A motor worm turns this small wheel, which turns a steel axle in a model railway servo.

- Motor worm: brass, one start, right-handed, module 0.3, 20° pressure angle, pitch diameter 2.5. Its axis is square to the axle and 3.06 mm from it.
- Reduction 12:1.
- Axle: 0.98 mm seat, with a knurl of 1.02 over its crests along the 1.5 mm next to a 1.3 mm collar. The wheel stops on the collar.
- The worm's axis passes 1.75 mm from the collar's face, and the free space ends at 2.6 mm.
- The worm runs at 21,000 rpm, greased, and should be quiet.
- At stall the wheel passes on about 1.3 mN·m.
- 10,000 wheels a year.

Twelve teeth on a single-start worm give the reduction. With the worm's 6.9° lead the pitch radius is 1.81 mm, which meets the given distance of 3.06.

Acetal on brass is quiet and forgiving at this speed. The load is light: 1.3 mN·m at 1.81 mm is 0.7 N at the teeth.

The teeth lean with the worm's lead and would lock in a plain mould. So I turn the blank from bar, ream it, and hob the teeth on that bore, which keeps them true to the axle.

The width is 2.3 mm. From the collar, that carries the teeth 0.55 mm past the worm's axis and leaves 0.3 mm to the end of the free space. It also covers the whole knurl, whose crests grip the 1.0 mm bore with 0.02 mm of interference. Between bore and tooth roots 0.94 mm of plastic remains to carry that grip.

The part in build123d (millimetres):

```python
"""Worm wheel."""

import math
from build123d import *

MODULE, PRESSURE_ANGLE, BACKLASH = 0.3, 20, 0.015  # the backlash comes off each member's teeth
ADDENDUM, DEDENDUM = MODULE, 1.25 * MODULE
WHEEL_TEETH = 12
WHEEL_W = 2.3
MOTOR_WORM_D = 2.5
MOTOR_WORM_STARTS = 1
WHEEL_HELIX = math.degrees(math.asin(MOTOR_WORM_STARTS * MODULE / MOTOR_WORM_D))
WHEEL_PITCH_R = WHEEL_TEETH * MODULE / math.cos(math.radians(WHEEL_HELIX)) / 2
BORE_CHAMFER = 0.05
GEAR_BORE = 1


def polar(r, degrees):
    return r * math.cos(math.radians(degrees)), r * math.sin(math.radians(degrees))


def helical_teeth(teeth, pitch_r, helix, width):
    """A right-handed involute gear about Z, centred on z = 0, where a tooth points along X."""
    pressure = math.atan(math.tan(math.radians(PRESSURE_ANGLE)) / math.cos(math.radians(helix)))
    base_r, root_r, tip_r = pitch_r * math.cos(pressure), pitch_r - DEDENDUM, pitch_r + ADDENDUM

    def half_tooth(r):
        roll = math.acos(min(base_r / r, 1))
        return math.degrees(math.pi / 2 / teeth - BACKLASH / 2 / pitch_r + math.tan(pressure) - pressure - math.tan(roll) + roll)

    with BuildSketch() as section:
        with BuildLine():
            for k in range(teeth):
                at, after = k * 360 / teeth, (k + 1) * 360 / teeth
                rising = [polar(r, at - half_tooth(r)) for r in (root_r, pitch_r, tip_r)]
                falling = [polar(r, at + half_tooth(r)) for r in (tip_r, pitch_r, root_r)]
                ThreePointArc(*rising)
                RadiusArc(rising[-1], falling[0], -tip_r)
                ThreePointArc(*falling)
                RadiusArc(falling[-1], polar(root_r, after - half_tooth(root_r)), -root_r)
        make_face()
    twist = math.degrees(math.tan(math.radians(helix)) / pitch_r)
    with BuildPart() as gear:
        loft([Location((0, 0, z), (0, 0, twist * z)) * section.face() for z in (-width / 2, 0, width / 2)])
    return gear.part


with BuildPart() as wheel:
    add(helical_teeth(WHEEL_TEETH, WHEEL_PITCH_R, WHEEL_HELIX, WHEEL_W))
    with Locations((0, 0, WHEEL_W / 2)):
        CounterSinkHole(GEAR_BORE / 2, GEAR_BORE / 2 + BORE_CHAMFER, counter_sink_angle=90)

result = wheel.part
```
